Between a cylinder's rod and the universal joint above it, a coupling piece is needed that lets the fitter set the joint to any angle about the rod before locking it.

- Joint foot: spigot Ø51.95 × 2 mm, on the rod's axis. Four M6 screws on a 44 × 56 mm rectangle stand 8.5 mm out of it. The flange is 84 mm across, and 93 mm over the lugs at its screws, which can be driven only from the joint's side.
- Rod: Ø25, tapped M18×1, 23 mm deep in its end. A thin nut, 9 mm high, bears on that end to lock the thread.
- Thrust along the axis: 4.1 kN peak, both ways.
- Used indoors and in full view.
- Yearly need: 360.

A threaded stem with a locknut gives any angle, so the part is a disc on a stem, turned in one piece from C45 bar. Nothing welded can then pull the disc out of square.

The stem is 30 mm long: 1.5 mm of air under the disc, 9 of nut and 19.5 in the rod, more than one thread diameter. Next to the disc it has a relief 3 mm wide and 16.5 mm in diameter. At 4.1 kN this neck sees 4100 / 214 = 19 MPa.

The disc is 9 mm thick, so the 8.5 mm of screw finds thread all the way and doesn't come out below. At Ø86 it leaves 4.4 mm of steel outside the M6 holes, which are tapped in a jig. The joint's lugs stand 3.6 mm past its rim, but the screws' heads lie wholly over the disc. The Ø52 pilot is 2.5 mm deep, half a millimetre more than the spigot, so the faces meet first. Bright zinc keeps off rust.

CAD program (CadQuery, mm):

```python
"""Rod flange."""

import cadquery as cq

LEAD_IN = 0.5       # chamfer on the disc's rims and the pilot's mouth
YOKE_BOLTS = (44, 56)
YOKE_THREAD = 6
PILOT_D = 52
PILOT_DEPTH = 2.5
ROD_LEAD_IN = 1
FLANGE_D = 86
FLANGE_T = 9
STEM_THREAD = 18
STEM_L = 30
STEM_RELIEF = 3
STEM_RELIEF_D = 16.5

flange = (
    cq.Workplane("XY")
    .circle(FLANGE_D / 2)
    .extrude(FLANGE_T)
    .edges("%CIRCLE")
    .chamfer(LEAD_IN)
)

# threaded stem below the disc, behind its relief
flange = (
    flange.faces("<Z")
    .workplane()
    .circle(STEM_RELIEF_D / 2)
    .extrude(STEM_RELIEF)
    .faces("<Z")
    .workplane()
    .circle(STEM_THREAD / 2)
    .extrude(STEM_L - STEM_RELIEF)
    .faces("<Z")
    .edges()
    .chamfer(ROD_LEAD_IN)
)

# pilot bore with a lead-in at its mouth
flange = (
    flange.faces(">Z")
    .workplane()
    .hole(PILOT_D, PILOT_DEPTH)
    .faces(">Z")
    .edges(cq.selectors.RadiusNthSelector(0))
    .chamfer(LEAD_IN)
)

# yoke bolts
flange = (
    flange.faces(">Z")
    .workplane()
    .rarray(*YOKE_BOLTS, 2, 2)
    .hole(YOKE_THREAD)
)

result = flange
```
